Under a robot's lift platform, the lower end of each lifting screw and the bearings of its nut hang open to floor dust. A cover is wanted that shuts them off and holds their grease. From the platform's flat underside downward: a fixed steel housing, 80 mm in diameter, ends at 17 mm; a locknut, 65 mm in diameter, turns down to 30 mm; the nut's own end, 45 mm in diameter, turns at 32 mm; and the 32 mm screw, which doesn't turn, reaches 86 mm when the lift is down. The platform offers two M4 threads opposite each other on a 100 mm circle. The floor is 148 mm below the platform, but the robot's cast chassis lies between: its ribs stand up to 100 mm below the platform, and come as near as 97 mm when the chassis folds on uneven ground. There is no load but the grease. 400 a year are needed, at up to 40 °C.

The cover follows what it encloses: a wide mouth over the housing, a cone past the locknut and a narrow tube for the screw. A straight pot would do the same, but it would hold far more grease and take room beside the screw.

PP resists grease and moulds well at a 2 mm wall. The mouth is 80.6 mm wide where the housing ends, so it slips over it with 0.3 mm all round. The cone keeps more than 2 mm from the turning locknut, and its floor is 2 mm below the nut's end. The tube leaves 2.5 mm round the screw and 3 mm under it. The cup ends 91 mm below the platform, which leaves 6 mm over the chassis ribs at their nearest.

Mouth and tube taper by 1 degree, so the part leaves a simple two-part tool. Two 3 mm ears at the rim take the screws, which go in from below, so the cup comes off without opening the lift. The lift must first be taken out of the chassis, though, as the cup has to drop 86 mm to clear the lowered screw.

CAD program (OpenSCAD, mm):

```openscad
// Grease cup. Shuts the nut's bearings and the lowered screw off from floor dust, and keeps their grease; z = 0 is the platform's underside.

$fn = 96;

CLEAR_M4 = 4.5;  // ISO 273 medium

MOULD_DRAFT = 1;
PLATFORM_Z = 148;
PLATFORM_THICK = 20;
CARRIER_Z = 193;
SCREW_D = 32;
SCREW_LENGTH = 131;
NUT_Z = 162;
NUT_DROP = 46;
LOCKNUT = [45, 65, 10];
HOUSING_D = 80;
HOUSING_LENGTH = 37;
CUP_WALL = 2;
CUP_EAR = [12, 3];          // width, thickness
CUP_BOLTS = [100, 2, 120];  // bolt circle, count, first angle

mouth = HOUSING_D / 2 + 0.3;
neck = LOCKNUT[1] / 2 + 2;
tube = SCREW_D / 2 + 2.5;
skirt = PLATFORM_THICK - HOUSING_LENGTH - 1;
step = NUT_Z - NUT_DROP - 2 - PLATFORM_Z;
floor_z = CARRIER_Z - SCREW_LENGTH - 3 - PLATFORM_Z;
taper = tan(MOULD_DRAFT);

// Points are [radius, z] or [radius, z, corner radius]
inside = [
    [mouth - skirt * taper, 0],
    [mouth, skirt],
    [neck, step, 1],
    [tube + (step - floor_z) * taper, step, 3],
    [tube, floor_z, 1],
    [0, floor_z]
];
outside = [
    for (p = inside) concat(
        [p[0] + (p[0] > 0 ? CUP_WALL : 0), p[1] - (p[1] < skirt ? CUP_WALL : 0)],
        len(p) == 3 ? [CUP_WALL + 2 - p[2]] : []
    )
];

function xy(p) = [p[0], p[1]];
function unit(v) = v / norm(v);
function reversed(list) = [for (i = [len(list) - 1 : -1 : 0]) list[i]];

// Arc of radius r that rounds corner b between its neighbours a and c
function arc(a, b, c, r, steps = 8) =
    let (
        u = unit(a - b),
        v = unit(c - b),
        half = acos(u * v) / 2,
        centre = b + unit(u + v) * r / sin(half),
        middle = atan2(b[1] - centre[1], b[0] - centre[0]),
        sweep = sign(cross(v, u)) * (90 - half)
    )
    [for (i = [0 : steps])
        let (t = middle + sweep * (2 * i / steps - 1))
        centre + r * [cos(t), sin(t)]];

function rounded(points) =
    let (n = len(points))
    [for (i = [0 : n - 1])
        let (p = points[i])
        each len(p) == 3
            ? arc(xy(points[(i + n - 1) % n]), xy(p), xy(points[(i + 1) % n]), p[2])
            : [p]];

// Evenly spaced places on a bolt circle
module circle_of(bolts) {
    for (k = [0 : bolts[1] - 1])
        rotate(bolts[2] + 360 * k / bolts[1])
            translate([bolts[0] / 2, 0])
                children();
}

module ears() {
    translate([0, 0, -CUP_EAR[1]])
        linear_extrude(height = CUP_EAR[1])
            difference() {
                hull()
                    circle_of(CUP_BOLTS) circle(d = CUP_EAR[0]);
                circle(r = mouth + CUP_WALL / 2);
                circle_of(CUP_BOLTS) circle(d = CLEAR_M4);
            }
}

module cup() {
    ears();
    rotate_extrude()
        polygon(rounded(concat(inside, reversed(outside))));
}

cup();
```
